A multirotor carries a battery on each side; this is the shelf under it. One part must serve both sides, turned half round. Coordinates are from its centre: x outboard, y along the pack.

- Pack: 50 x 165 x 75 mm, 1.3 kg, with its middle at y = -9 (at y = 9 on the turned shelf), held by two 25 mm straps at y = ±25. A 12 mm wide plug lies against its side, partly on the shelf. Between pack and shelf lies a 6 mm foam pad, with 7 mm holes round the screw heads and over the frame bolts.
- Supports: 6 mm spacers with M3 screws at (9.5, ±42) and (-11.5, ±50), 8 mm above the deck.
- Frame bolts below, to be reached with a key: x = -16.5 and 10.5, each at y = 0 and ±15.5; also (-12.3, ±68.2).
- Leads in a 7.6 x 14.2 mm sleeve pass down at (29.5, -46) on one side and, on the turned shelf, at (-29.5, 0).
- A regulator stands at x = -36.5.

Landings reach 3 g. 200 a year.

Because one shelf serves both sides, the lead slots are mirrored: three along each long edge, 7.6 mm wide to fit the sleeve. Whichever way the shelf is turned, a slot lies where the leads go down.

It is routed from 2 mm phenolic laminate sheet, which doesn't conduct next to the battery leads. The outline is 70 x 160 mm. That width carries most of the plug beside the pack and clears the regulator by 1.5 mm. The pack overhangs one end by 11.5 mm, which the straps allow. They pass under the shelf, through the 8 mm gap.

A 3 g landing brings 38 N, shared by four spacers under the pack, so 2 mm is enough. Eight 7 mm holes let a key through to the frame bolts, once the pack is off and its straps, which cover four of the holes, are drawn out. The landing gear can then be tightened without taking the shelf off. Two 30 x 13 mm windows save weight between the screws.

The part in build123d (millimetres):

```python
"""Battery tray."""

import math
from build123d import *

PLATE_T = 2
M3_CLEAR = 3.4
MEMBER_AT, TRAY_MEMBER_AT = (42, 112), (91, 50)
BOTTOM_CORNER = 5
CLAMP_BOLT = 15.5
ROOT_CLAMP_R = 112
STUB_CLAMP_X = (86, 113)
TRAY_X = 102.5
TRAY = (70, 160)
TRAY_CORNER = 9
TRAY_SLOT_X, TRAY_SLOT_W, TRAY_SLOTS = 29.5, 7.6, [(0, 25), (-55.5, 33), (55.5, 33)]
TRAY_WINDOW, TRAY_WINDOW_Y = (30, 13), 29
PAD_HOLE = 7


def mirrored(points):
    """The points in all four quadrants."""
    return sorted({(sx * x, sy * y) for x, y in points for sx in (1, -1) for sy in (1, -1)})


def on_arm(r, across):
    """Place, from the craft's centre, of a point beside the front right rotor arm."""
    return (r - across) * math.sqrt(0.5), (r + across) * math.sqrt(0.5)


TRAY_BOLT = on_arm(ROOT_CLAMP_R, -CLAMP_BOLT)
COLLAR_HOLES = (CLAMP_BOLT, 0, -CLAMP_BOLT)  # across the landing gear's tube under the deck; the middle bolt passes through it
STUB_BOLTS = [(x, y) for x in STUB_CLAMP_X for y in COLLAR_HOLES]
TRAY_MEMBERS = [MEMBER_AT[::-1], TRAY_MEMBER_AT]
TRAY_HOLES = [(x - TRAY_X, s * y) for x, y in TRAY_MEMBERS for s in (1, -1)]
KEY_HOLES = [(x - TRAY_X, y) for x, y in STUB_BOLTS + mirrored([TRAY_BOLT]) if x > 0]  # a key reaches the bolts under the tray

with BuildPart() as tray:
    with BuildSketch():
        RectangleRounded(*TRAY, TRAY_CORNER)
        for y, length in TRAY_SLOTS:
            with Locations((TRAY_SLOT_X, y), (-TRAY_SLOT_X, y)):
                SlotOverall(length, TRAY_SLOT_W, rotation=90, mode=Mode.SUBTRACT)
        with Locations((0, TRAY_WINDOW_Y), (0, -TRAY_WINDOW_Y)):
            RectangleRounded(*TRAY_WINDOW, BOTTOM_CORNER, mode=Mode.SUBTRACT)
        with Locations(*TRAY_HOLES):
            Circle(M3_CLEAR / 2, mode=Mode.SUBTRACT)
        with Locations(*KEY_HOLES):
            Circle(PAD_HOLE / 2, mode=Mode.SUBTRACT)
    extrude(amount=PLATE_T)

result = tray.part
```
